Design the deck of a small field rover, which carries its instruments and the upper ends of six suspension struts.

- Datum: deck centre, x right, y to the rear.
- It rests on pillars with M3 threads at x ±30, y -180, -80, -30, 120 and 180.
- Strut mounts stand at y -150, 0 and 150 on both sides, each on two M3 screws at x ±50, 10 mm before and behind. Each strut's spring pushes up with as much as 78 N at x ±67.
- The struts' 16 mm collars pass the deck's level with their centres at about x ±67.5.
- Removable from above: a scanner cradle (M3 at x ±38, y -160 and -118), a control case (x ±30, y 30 and 80) and a sensor case (x ±30, y 97).
- A switch and three fuses below, within x ±19 and y -82 to -56, must be reached by hand.
- A lithium battery slides in from the rear below the deck, within x ±23 and as far forward as y 61. Its top is 2 mm under the sheet.
- Users will add up to 1 kg of instruments in places not yet known.
- Dry field use; a single piece is wanted.

Unknown instruments call for a hole pattern rather than fixed seats. A grid of 4 mm holes at 10 mm covers the plate. Pillars and strut mounts fall on the same grid, and an M3 screw can shift half a millimetre in it.

Over the battery the grid would be a hazard: an M3 nut is 2.4 mm high and the gap is 2 mm, so a user's nut or screw end would dig into the pack as it slides in. The 65 holes at x -20 to 20 and y 60 to 180 are therefore left out.

The plate is 120 x 380 mm, laser-cut from 5052 aluminium. At 60 mm from the centre its edge would just touch the strut collars, so six notches, 4 mm deep and 18 wide, leave them about 2 mm or more as the struts swing.

The middle struts push up where the nearest pillar row is 30 mm away on one side and 120 on the other. I use 3 mm sheet, which is 3.4 times as stiff as 2 mm.

Cradle and cases must come off from above, so their ten holes are 4.2 mm for clinch nuts, and the grid is left out around them. A 44 mm square window with 5 mm corners opens over switch and fuses.

CAD program (CadQuery, mm):

```python
"""Deck."""

import math
import cadquery as cq

SIDES = (-1, 1)
CLINCH_HOLE = {3: 4.2, 4: 5.4}
AXLE_PITCH = 150
AXLES = (-AXLE_PITCH, 0, AXLE_PITCH)
CORNERS = [(side, y) for y in AXLES for side in SIDES]
DECK_W = 120
DECK_L = 380
DECK_T = 3
DECK_R = 5
GRID = 10
DECK_HOLE = 4
DECK_NOTCH, DECK_NOTCH_W = 4, 18  # room for the struts' collars
HATCH = (44, 44)
HATCH_Y = -65
HATCH_R = 5
BATTERY = (46, 140, 30)
BATTERY_Y = 61  # the pack's front end; no holes over it, as a nut would dig into it
LIDAR_Y = -139
CRADLE_SCREWS = [(a * 38, b * 21) for a in SIDES for b in SIDES]
CASE_Y = 55
CASE_SCREWS = (60, 50)
SENSOR_Y = 97
SENSOR_SCREW_X = 30
CASE_CORNERS = [(a * CASE_SCREWS[0] / 2, b * CASE_SCREWS[1] / 2) for a in SIDES for b in SIDES]
CASE_BOLTS = [(x, CASE_Y + y) for x, y in CASE_CORNERS]
SENSOR_BOLTS = [(s * SENSOR_SCREW_X, SENSOR_Y) for s in SIDES]
CRADLE_BOLTS = [(x, LIDAR_Y + y) for x, y in CRADLE_SCREWS]
DECK_NUTS = CRADLE_BOLTS + CASE_BOLTS + SENSOR_BOLTS  # what stands on the deck is unscrewed from above

grid = [(x, y) for x in range(GRID - DECK_W // 2, DECK_W // 2, GRID) for y in range(GRID - DECK_L // 2, DECK_L // 2, GRID)]
grid = [(x, y) for x, y in grid if all(math.hypot(x - a, y - b) > CLINCH_HOLE[3] / 2 + DECK_HOLE + 1 for a, b in DECK_NUTS)
        and (abs(x) > HATCH[0] / 2 + DECK_HOLE or abs(y - HATCH_Y) > HATCH[1] / 2 + DECK_HOLE)
        and (abs(x) > BATTERY[0] / 2 + DECK_HOLE or y < BATTERY_Y - DECK_HOLE)]

notches = (
    cq.Workplane("XY")
    .pushPoints([(side * DECK_W / 2, y) for side, y in CORNERS])
    .box(2 * DECK_NOTCH, DECK_NOTCH_W, DECK_T, centered=(True, True, False))
    .edges("|Z").fillet(2)
)
hatch = (
    cq.Workplane("XY", origin=(0, HATCH_Y, 0))
    .box(*HATCH, DECK_T, centered=(True, True, False))
    .edges("|Z").fillet(HATCH_R)
)
deck = (
    cq.Workplane("XY")
    .box(DECK_W, DECK_L, DECK_T, centered=(True, True, False))
    .edges("|Z").fillet(DECK_R)
    .cut(notches)
    .cut(hatch)
    .faces(">Z").workplane(origin=(0, 0, DECK_T))
    .pushPoints(grid).hole(DECK_HOLE)
    .faces(">Z").workplane(origin=(0, 0, DECK_T))
    .pushPoints(DECK_NUTS).hole(CLINCH_HOLE[3])
)

result = deck
```
